In the front of a night-vision camera, infrared lamps shine through a window right beside the lens; this ring keeps their light out of the lens and carries the clear dome over it. Taking the inside of the cover's floor as zero and forward as positive, the floor is 1.5 mm thick with a 21.6 mm hole, and the window's outer face is at 3.0 mm with a 21.8 mm hole. The dome's 18.8 mm foot, 1.2 mm thick, ends at 1.8 mm; the lens's 14 mm head passes through the middle; a 3 mm thick foam ring, 15.2 mm inside and 18.8 mm outside, fills the space back to a circuit board at −1.4 mm. Lamp openings in the floor begin 12.3 mm from the axis, the joint must keep rain out, and 200,000 are needed a year.

Light can creep sideways through the window, so the barrier has to pass right through it. The ring is black polycarbonate, moulded, with a 1.2 mm wall that ends 0.4 mm in front of the window. Its colour must be carbon black, since many black dyes let infrared through.

Its outside is 21.4 mm across, 0.1 mm clear of the floor's hole all round. A 24 mm flange, 1 mm thick, bears on the floor from inside. It gives the glue a broad face, cannot be pulled out forwards, and stays clear of the lamp openings and the board.

Inside, a 19.0 mm bore takes the dome's foot. An inner ledge, 1.2 mm thick, carries the dome in front and the foam behind. The foam is squeezed from 3 to 2 mm there, which closes the light's path along the board. The ledge's 15.2 mm hole leaves 0.6 mm round the lens's head, so the ring never touches the focused lens.

The part in CadQuery (millimetres):

```python
"""Bezel. Z = 0 is the inside of the cover's floor; +Z points backward, against the brief's count."""

import cadquery as cq

RIB = 1.2
DRAFT = 1
PLAY = 0.1
FACE_Z = 3.8
FLOOR_T = 1.5
WINDOW_T = 1.5
WINDOW_SUNK = 0.3
DOME_FOOT_R = 9.4
DOME_H = 5.3
BEZEL_R, BEZEL_FLANGE_R, BEZEL_FLANGE_T, BEZEL_PROUD = 10.7, 12, 1, 0.4
COLLAR_BORE = 15.2
WINDOW_SEAT = FACE_Z + WINDOW_SUNK + WINDOW_T
FLOOR_Z = WINDOW_SEAT + FLOOR_T

front = WINDOW_SEAT - WINDOW_T - BEZEL_PROUD - FLOOR_Z
nose = (
    cq.Workplane("YX")
    .circle(BEZEL_R)
    .extrude(-front, taper=DRAFT)
    .faces("<Z")
    .edges()
    .fillet(0.3)
)
# ledge between dome and collar
ledge = (
    cq.Workplane("XY", origin=(0, 0, DOME_H - FLOOR_Z))
    .circle(DOME_FOOT_R + PLAY)
    .circle(COLLAR_BORE / 2)
    .extrude(RIB)
)
bezel = (
    cq.Workplane("XY")
    .circle(BEZEL_FLANGE_R)
    .extrude(BEZEL_FLANGE_T)
    .union(nose)
    .faces(">Z")
    .workplane()
    .hole(2 * (DOME_FOOT_R + PLAY))
    .union(ledge)
)

result = bezel
```
